An indoor patrol robot has a rocking bar at the back of its chassis, and this part holds the bar's pivot pin and its two end stops. Measure from the pin's axis. The pin has a 16 mm spigot, 6 mm long, and a flange with four M5 threads on a 32 mm circle. The stops are 16 mm pins with M8 studs 9 mm long, at 46 mm to each side and 42.5 mm up. The part lies against two upright steel flanges, 2.3 mm thick and reaching from 60 to 88 mm out on each side, with 5.5 mm holes at ±69 and ±19 mm. A cover leaves 70 mm above the axis. The pin carries up to 570 N vertically. A stop takes up to 330 N, 22 mm behind the part's rear face. Ten are needed a year.

Everything this part holds stands square to one plane, so it can be a flat plate. I laser cut it from 9.53 mm 6061-T6, then drill, tap and bore it, and anodise it black. The thickness gives the 9 mm stop studs full thread, and lets M5 screws from the chassis side hold without nuts.

The pin's seat is bored to 16 mm, because it locates the bar. Four 5.5 mm holes round it pass the screws that pull the flange on.

The body is 156 mm wide and 54 mm high, enough for the four chassis threads. Only two horns rise to 54 mm above the axis to carry the stops. A stop load of 330 N, 22 mm behind the rear face, lies 26.8 mm from the middle of the plate's thickness and bends a horn with 8.8 N m. Across the stud hole 28 mm of width remain, so the stress is about 21 MPa, far below yield.

The part in CadQuery (millimetres):

```python
"""Bar mount. The chassis's rear wall. Its two horns hold the bar's stop pins up under the cover's roof. The pin's axis is x = y = 0, y is up, and z runs rearward from the face on the steel flanges"""

import math
import cadquery as cq

PLATE = 9.53
CLEAR = {3: 3.4, 4: 4.5, 5: 5.5, 6: 6.6}
BAR_SWING = 26  # degrees that the bar swings each way, to its stops
FLANGE_PCD = 32
FLANGE_SPIGOT_D = 16
STOP_D = 16
STOP_THREAD = 8
BAR_HALF_H = 10
BAR_STOP_X = 46
BAR_STOP_RISE = (BAR_HALF_H + STOP_D / 2 + BAR_STOP_X * math.sin(math.radians(BAR_SWING))) / math.cos(math.radians(BAR_SWING))
BAR_MOUNT_X, BAR_MOUNT_Z, BAR_MOUNT_TOP, BAR_MOUNT_SCREW = 78, 27, 54, (69, 19)

BAR_STOPS = [(side * BAR_STOP_X, BAR_STOP_RISE) for side in (-1, 1)]

half = [
    (BAR_MOUNT_X, -BAR_MOUNT_Z),
    (BAR_MOUNT_X, BAR_MOUNT_Z),
    (BAR_STOP_X + 8, BAR_MOUNT_TOP),
    (BAR_STOP_X - 10, BAR_MOUNT_TOP),
    (18, BAR_MOUNT_Z),
]
mount = (
    cq.Workplane("XY")
    .polyline(half + [(-x, y) for x, y in half[::-1]])
    .close()
    .extrude(PLATE)
    .edges("|Z and (not <Y)")
    .fillet(10)
    .edges("|Z and <Y")
    .fillet(6)
)

# The bore and the four holes that take a flanged pin in a plate.
mount = mount.faces(">Z").workplane(origin=(0, 0, 0)).hole(FLANGE_SPIGOT_D)
mount = (
    mount.faces(">Z")
    .workplane(origin=(0, 0, 0))
    .polarArray(FLANGE_PCD / 2, 45, 360, 4)
    .hole(CLEAR[5])
)

mount = mount.faces(">Z").workplane(origin=(0, 0, 0)).pushPoints(BAR_STOPS).hole(STOP_THREAD)
mount = (
    mount.faces(">Z")
    .workplane(origin=(0, 0, 0))
    .rarray(2 * BAR_MOUNT_SCREW[0], 2 * BAR_MOUNT_SCREW[1], 2, 2)
    .hole(5)
)

result = mount
```
